- Blocks the narrow gap between a battery module's outermost insulating barrier and its steel side, so that cooling air can't bypass the cells.
- The gap is 5.6 mm wide over its upper 39 mm. Below that, where the tray's wall doubles the side, it is 4.6 mm.
- The barrier is a flat plastic film, 59.2 mm high. Case height inside: 60.4 mm.
- Screw tips stand into the gap from the steel side, 59 mm apart along the module. The dam sits midway between two of them.
- It is pushed in from above before the lid closes.
- Suction from a small fan only; up to 40 °C ambient, next to warm cells.
- Quantity: 8,000 a year.

This gap changes width by 1 mm where the tray's wall ends, so a stiff strip cut for one part would leak or jam in the other. Foam can fill both, if it is thick enough.

The dam is 6 mm thick. With the barrier straight, it would be squeezed by 0.4 mm against the upper side and by 1.4 mm against the tray's wall. But the barrier is only 0.8 mm thick with nothing close behind it, and the foam bows it toward the cells, by up to 1.1 mm before it meets their soldered taps. So the dam touches the tray's wall, but a slit of up to 0.7 mm can stay open along the upper side: 27 mm² of the gap's 317 mm². Air can bypass the cells there, so the dam must become 8 mm thick. With the barrier against the taps, it is then still squeezed by 1.3 mm at the upper side and by 2.3 mm at the tray's wall. Its upper part will stand out past the tray's wall, and must be pressed back by hand as the lid's edge comes down over it.

It is 59.2 mm high, like the barrier it is bonded to. That leaves 0.6 mm to the case at top and bottom, a small leak beside the gap it closes.

Along the module it is 20 mm long. Centred between screws 59 mm apart, it keeps 19.5 mm from each screw's axis, so it goes in clear of the tray's tapped collars, and no tip bores into it when the lid is screwed on.

A plain rectangle with 1 mm corners is cut from foam sheet on a steel-rule die. It has no front or back and can't be fitted the wrong way round.

The model, in build123d:

```python
"""Side dam. Shuts the narrow lane between the outer barrier and the case."""

from build123d import *

MODULE_H = 62.4
CASE = 1
TOP = MODULE_H / 2
INSIDE = TOP - CASE
SIDE_DAM_T = 6
SIDE_DAM_L = 20
LINER_T = 0.5
HOLDER_PLAY = 0.1
HOLDER_H = 2 * (INSIDE - LINER_T - HOLDER_PLAY)


def middle(pair):
    return (pair[0] + pair[1]) / 2


def span(pair):
    return pair[1] - pair[0]


def about(centre, size):
    return (centre - size / 2, centre + size / 2)


def panes(plane, boxes, radius=0):
    """Rectangles, each given by its two ranges."""
    with BuildSketch(plane) as sketch:
        for us, vs in boxes:
            with Locations((middle(us), middle(vs))):
                if radius:
                    RectangleRounded(abs(span(us)), abs(span(vs)), radius)
                else:
                    Rectangle(abs(span(us)), abs(span(vs)))
    return sketch.sketch


with BuildPart() as dam:
    extrude(panes(Plane.XY, [(about(0, SIDE_DAM_L), about(0, HOLDER_H))], 1), SIDE_DAM_T)

result = dam.part
```
